- Job: the upper rear corner of a side window frame on a block-built toy car.
- Datum: the point where the frame's upright and top bar would cross, at 90°.
- Both are cross axles, 4.8 mm over the tips with 1.8 mm arms. Each ends 4.2 mm from the datum and may carry a moulding stub 0.5 mm high on its end.
- The next piece on each axle begins 12.1 mm from the datum.
- A standard block pin (shank 4.7, ribs 4.98, lip 5.5 mm) should fit at the datum, square to both axles, for the child's own additions.
- Load: a finger's 5 N at the far end of the top bar, 24 mm away.
- The axles must neither turn nor slip out, yet must pull apart by hand.
- Yearly need: 240,000.

Two round arms at right angles meet at a hub with a pin hole. The arms reach 11.9 mm, leaving 0.2 mm to the next piece, so each axle is held over nearly 8 mm.

The cross holes grip two opposite tips at 4.74 mm and are 0.08 mm clear elsewhere. The ring can then spring oval, and the flanks stop the axle turning. Each hole ends 3.6 mm from the datum: 0.6 mm behind the axle, enough for its 0.5 mm stub, and still more than 1 mm short of the 4.9 mm pin hole.

At 7.2 mm in diameter, an arm with its cross hole has a section modulus of about 32 mm³. The finger's 5 × 24 = 120 N mm makes 4 MPa there and somewhat more beside the pin hole, little for ABS.

The mould's halves form the hub's pin hole, and one slide draws out of each arm.

The part in FreeCAD (millimetres):

```python
"""Elbow connector."""

import math

import FreeCAD as App
import Part
from FreeCAD import Vector

PITCH = 8.0
PLAY = 0.2  # between neighbouring blocks
SNUG = 0.06  # interference in closed bores: cross holes, bar bores, round sockets
EASE = 0.08  # clearance of a cross hole or bar bore beside its two gripping lands
DRAFT = 0.6
GATE_ROOM = 0.6  # in front of a gate, whose stub stands up to 0.5 proud
HOLE = 4.9
COUNTERBORE = 6.2
HOLE_LAND = 6.2  # length of a pin hole between its counterbores
BEAM_WIDTH = 7.4
BEAM_THICK = PITCH - PLAY
AXLE = 4.8
AXLE_ARM = 1.8
BAR = 3.2
CONNECTOR_REACH = 1.5 * PITCH - PLAY / 2
CROSS_FLOOR = PITCH / 2 + PLAY - GATE_ROOM  # of an arm's cross hole, from the hub: clear of the gate on an axle's end


def flare(depth, angle=DRAFT):
    """How far a drafted wall moves over that depth."""
    return depth * math.tan(math.radians(angle))


def turned(*profile):
    """A solid of revolution about z, from (radius, z) corners."""
    points = [Vector(radius, 0, z) for radius, z in profile]
    face = Part.Face(Part.makePolygon(points + points[:1]))
    return face.revolve(Vector(0, 0, 0), Vector(0, 0, 1), 360)


def pin_hole(below=PITCH / 2, above=PITCH / 2):
    """A pin hole along z, counterbored at both ends and drafted from its middle."""
    land, bore, seat = HOLE_LAND / 2, HOLE / 2, COUNTERBORE / 2
    ends = [[(bore + flare(land), way * land), (seat, way * land), (seat + flare(far - land), way * far), (0, way * far)] for way, far in ((-1, below), (1, above))]
    return turned(*ends[0][::-1], (bore, 0), *ends[1])


def cross_hole(length=PITCH):
    """Grips two tips of an axle, or a bar between two corners; the flanks are clear and carry the torque."""
    flank = (AXLE_ARM + EASE) / 2
    points = []
    for quarter in range(4):
        grow = -SNUG if quarter % 2 else EASE
        tip, corner = (AXLE + grow) / 2, (BAR + grow) / 2
        tip_end = math.sqrt(tip**2 - flank**2)
        corner_end = math.sqrt(corner**2 - flank**2)
        middle = corner * math.sqrt(0.5)
        turn = App.Rotation(Vector(0, 0, 1), 90 * quarter)
        for x, y in ((tip_end, -flank), (tip, 0), (tip_end, flank), (corner_end, flank), (middle, middle), (flank, corner_end)):
            points.append(turn.multVec(Vector(x, y, -length / 2)))
    edges = []
    for i in range(0, len(points), 3):
        start, middle, end = points[i:i + 3]
        edges.append(Part.Arc(start, middle, end).toShape())
        edges.append(Part.LineSegment(end, points[(i + 3) % len(points)]).toShape())
    return Part.Face(Part.Wire(edges)).extrude(Vector(0, 0, length))


def connector(*angles, thick=BEAM_THICK):
    """A hub with a pin hole along z, and round arms for axles at those angles."""
    half, radius = thick / 2, BEAM_WIDTH / 2
    rim = radius - flare(half)
    hub = turned((0, -half), (rim, -half), (radius, 0), (rim, half), (0, half))
    arms, holes = [], [pin_hole()]
    for angle in angles:
        out = App.Rotation(Vector(0, 0, 1), angle).multVec(Vector(1, 0, 0))
        up = Vector(0, 0, 1)
        arms.append(Part.makeCylinder((BEAM_WIDTH - PLAY) / 2, CONNECTOR_REACH, Vector(0, 0, 0), out))
        along_arm = App.Placement(out * PITCH, App.Rotation(up, out.cross(up), out, "ZXY"))
        holes.append(cross_hole(2 * (PITCH - CROSS_FLOOR)).transformed(along_arm.toMatrix()))
    part = hub.multiFuse(arms).removeSplitter()
    for hole in holes:
        part = part.cut(hole)
    return part.removeSplitter()


result = connector(180, 270)
Part.show(result)
```
